Inside a tap's swivel a braided spray hose, 10.5 mm across with an 11.5 mm end, slides up to 400 mm at every use and would saw on the steel edges. From the socket's floor (z = 0, with a 20.5 mm hole in a 24 mm bore), the turning steel spigot begins at z = 1.8 and ends at z = 35.3; its bore is 17 mm. The lining must stay in place without a fastener, and the hose enters from below at a slant. Conditions are damp and unlubricated; make 50,000 a year.

The hose needs a smooth, slippery lining over the spigot's whole length. Acetal slides well on the braid and is moulded in one piece.

The sleeve is 35 mm long, so it ends just inside the spigot's top. At its foot a lip 23 mm across and 1.2 mm thick lies on the socket's floor. It is wider than both the floor's hole and the spigot's bore, so the spigot traps it with 0.6 mm of play and can still turn.

The outside is 16.8 mm above the lip and tapers to 16.15 mm at the top. The bore narrows with it, from 14.45 mm near the foot to 13.8 mm, so both have draft and the wall stays near 1.2 mm. The hose's end passes with 2.3 mm to spare. The mouth flares to 17.3 mm with a rounded edge, for the slanting hose.

The part in OpenSCAD (millimetres):

```openscad
// Hose sleeve.

$fn = 96;

SPIGOT_BORE = 17;
// trapped under the spigot, it keeps the hose off the steel
SLEEVE_D = 23;
SLEEVE_BORE = 13.8;
SLEEVE_L = 35;
SLEEVE_LIP = 1.2;

fit = SPIGOT_BORE - 0.2;

// each corner: [point, fillet radius]
outline = [
    [[(SLEEVE_BORE + 3.5) / 2, 0], 0],
    [[SLEEVE_D / 2, 0], 0],
    [[SLEEVE_D / 2, SLEEVE_LIP], 0],
    [[fit / 2, SLEEVE_LIP], 0.4],
    [[(fit - 0.65) / 2, SLEEVE_L], 0],
    [[SLEEVE_BORE / 2, SLEEVE_L], 0],
    [[(SLEEVE_BORE + 0.65) / 2, 1.8], 2],
];

// Arc of radius r, tangent to both sides of the corner p between a and b
function fillet(a, p, b, r, steps = 16) =
    let (
        u = (a - p) / norm(a - p),
        v = (b - p) / norm(b - p),
        half = acos(u * v) / 2,
        centre = p + (u + v) / norm(u + v) * r / sin(half),
        from = p + u * r / tan(half) - centre,
        to = p + v * r / tan(half) - centre,
        start = atan2(from[1], from[0]),
        sweep = atan2(cross(from, to), from * to)
    )
    [for (i = [0 : steps])
        let (angle = start + sweep * i / steps)
        centre + r * [cos(angle), sin(angle)]];

module section() {
    n = len(outline);
    polygon([
        for (i = [0 : n - 1])
            let (p = outline[i][0], r = outline[i][1])
            each (r > 0
                ? fillet(outline[(i + n - 1) % n][0], p, outline[(i + 1) % n][0], r)
                : [p])
    ]);
}

module sleeve() {
    rotate_extrude() section();
}

sleeve();
```
